Without power, maintenance staff must free a locked guard door with a 3 mm hex key. This part turns in the switch's cover and draws the lock. 30,000 a year; IP67.

Depths are from the cover's face:
- Recess 14 mm wide to 2 mm; bore 10.4 mm to 5.5 mm, with an 8 x 1.5 mm O-ring in its last 2 mm; then a bore tapering from 8.2 to 7.9 mm, ending at 21 mm. The part must stay in.
- Stop slot, 2 to 3.6 mm deep, 7 mm radius, from 70° to 310° anticlockwise from the right.
- Security screw, 8.3 mm to the right, head 5.5 mm: it must block turning until loosened.
- The lock's 10 mm washer, centred 28.5 mm deep, faces up 0.35 mm below the axis. Push it down 3.5 mm against 17 N, and leave it there. A 5.5 mm tube rises through it.

Turning has to become a 3.5 mm push that stays put. A 4 mm crank pin stands 1.85 mm off the axis at the stem's end. From top to bottom it moves 2 x 1.85 = 3.7 mm, of which 0.2 mm is free play above the washer. The springs ask at most 17 x 1.85 = 31 Nmm, so moulded PA6-GF30 is enough, and it gives crank, stop and socket in one piece.

A lug 50° wide runs in the 240° slot and allows 190°. The crank thus ends 10° past dead centre, where the springs press the lug against its stop. The pin ends 25.45 mm deep, 0.3 mm short of the tube.

The 13.5 mm disc has a notch for the security screw's head, which keeps it from turning. Below it a 10.1 mm hub shuts the O-ring in, and the stem squeezes the ring by about 22%. The 17 mm deep hex socket cores the stem, and an E-clip holds it from behind.

The model, in build123d:

```python
"""Dial. Its face is z = 0 and its pointer -y; the crank on its stem lies opposite the pointer."""

from build123d import *

DRAFT = 0.6
FRONT = -28.5
DIAL_D = 13.5
DIAL_T = 2
HEX_AF = 3.2
SECURITY_X = 8.3
STEM_D, STEM_END, BOSS_END, SOCKET_L, CRANK_D, CRANK_END, THROW = 8, -5.4, -7.5, 17, 4, -3.05, 1.85
HUB_L = 1.5
DIAL_LUG = (260, 310)
DIAL_GROOVE = (FRONT - BOSS_END - 0.85, FRONT - BOSS_END - 0.1)
DOWN = (Align.CENTER, Align.CENTER, Align.MAX)
CUT, ASIDE = Mode.SUBTRACT, Mode.PRIVATE


def drafted(sketch, plane, depth, draft=DRAFT):
    """The sketch on that plane, narrowing as it is drawn out along the plane's normal."""
    return plane * extrude(sketch, depth, dir=(0, 0, 1), taper=draft, mode=ASIDE)


def rounds(places, d):
    with BuildSketch() as sketch:
        with Locations(*places):
            Circle(d / 2)
    return sketch.sketch


def sector(r, start, end):
    with BuildSketch() as sketch:
        with BuildLine():
            arc = CenterArc((0, 0), r, start, end - start)
            Polyline(arc @ 1, (0, 0), arc @ 0)
        make_face()
    return sketch.sketch


def turned(*points):
    """A piece turned about z from its half section (r, z)."""
    with BuildPart() as piece:
        with BuildSketch(Plane.XZ):
            Polygon(*points, align=None)
        revolve(axis=Axis.Z)
    return piece.part


def tube(outer, inner, length):
    return turned((inner / 2, 0), (outer / 2, 0), (outer / 2, length), (inner / 2, length))


stem = FRONT - STEM_END
with BuildPart() as dial:
    Cylinder(DIAL_D / 2, DIAL_T, align=DOWN)
    chamfer(dial.edges().sort_by(Axis.Z)[-1], 0.3)
    add(drafted(rounds([(0, 0)], STEM_D + 0.1), -Plane.XY.offset(-DIAL_T), -stem - DIAL_T))
    with BuildSketch(Plane.XY.offset(-DIAL_T)):  # hub and stop lug
        Circle(STEM_D / 2 + 1.05)
        add(sector(DIAL_D / 2 - 0.1, *DIAL_LUG))
    extrude(amount=-HUB_L)
    with Locations((0, THROW, stem + 1)):
        Cylinder(CRANK_D / 2, CRANK_END - STEM_END + 1, align=DOWN)
    add(tube(STEM_D + 1, 6, DIAL_GROOVE[1] - DIAL_GROOVE[0]).moved(Pos(0, 0, DIAL_GROOVE[0])), mode=CUT)
    with BuildSketch(mode=ASIDE) as socket:  # for a 3 mm key to ISO 2936
        RegularPolygon(HEX_AF / 2 + 0.05, 6, major_radius=False)
    add(drafted(socket.sketch, -Plane.XY, SOCKET_L), mode=CUT)
    with Locations((SECURITY_X, 0)):
        Cylinder(2.9, DIAL_T, align=DOWN, mode=CUT)
    with BuildSketch():
        Polygon((-0.8, -3), (0, -5.8), (0.8, -3), align=None)
    extrude(amount=-0.5, mode=CUT)

result = dial.part
```
